Each leg pivot of a small walking robot has a ball bearing in a moving link, beside a fixed sheet-metal ear. This part fills the gap between them. Measured from the ear's inner face:

- The bearing's face lies at 3.2 mm, flush with the link's side.
- The bearing's inner ring is 4.3 mm across; its outer ring begins at 5.7 mm and turns with the link through 62°.
- A 2.98 mm axle passes through everything, and an M2 thread on it clamps inner ring, this part and ear together.
- The ear's end has a 4 mm radius round a 3.1 mm hole.
- The bearing carries up to 70 N across the axle, centred at 4.7 mm.

The robot works indoors and dry. 320 are needed a year.

The spacer must press on the inner ring and touch nothing that turns. A 4.2 mm nose, 0.5 mm long, does this: it is smaller than the 4.3 mm ring, and it holds the wider body 0.5 mm off the outer ring and the link.

The rest is 7 mm across, just inside the ear's 8 mm end. That broad foot matters because the axle is held on one side only. The load's moment is 70 × 4.7 = 329 N mm, so it takes a clamp force above 329 / 3.5 = 94 N to keep the spacer from tipping over its edge.

I turn it from aluminium 6061-T6 with a 3.1 mm bore. Facing to length comes last, because the 3.2 mm length sets the link's position between its ears. A 0.2 mm chamfer breaks the outer edge beside the nose.

The model, in FreeCAD:

```python
"""Pivot spacer."""

import FreeCAD as App
import Part
from FreeCAD import Vector

M3_FIT = 3.1
PUSH_PLAY = 0.2
SERVO_H = 40.0
HORN_SPAN = 50.0
LINK_WALL = 1.6
SOCKET_W = SERVO_H + 2 * PUSH_PLAY
LINK_W = SOCKET_W + 2 * LINK_WALL
SPACER_D, SPACER_L, SPACER_NOSE_D, SPACER_NOSE_L = 7.0, (HORN_SPAN - LINK_W) / 2, 4.2, 0.5
EDGE_BREAK = 0.2


def turned(profile):
    """The half section of a round piece, from (radius, z) corners."""
    points = [Vector(x, 0, z) for x, z in profile]
    return Part.Face(Part.makePolygon(points + points[:1]))


def make_pivot_spacer():
    """A sleeve on the axle between ear and bearing; its nose bears on the inner ring alone."""
    r, bore, nose, c = SPACER_D / 2, M3_FIT / 2, SPACER_L - SPACER_NOSE_L, EDGE_BREAK
    section = turned([(bore, 0), (r, 0), (r, nose - c), (r - c, nose), (SPACER_NOSE_D / 2, nose), (SPACER_NOSE_D / 2, SPACER_L), (bore, SPACER_L)])
    return section.revolve(Vector(0, 0, 0), Vector(0, 0, 1), 360)


result = make_pivot_spacer()
Part.show(result)
```
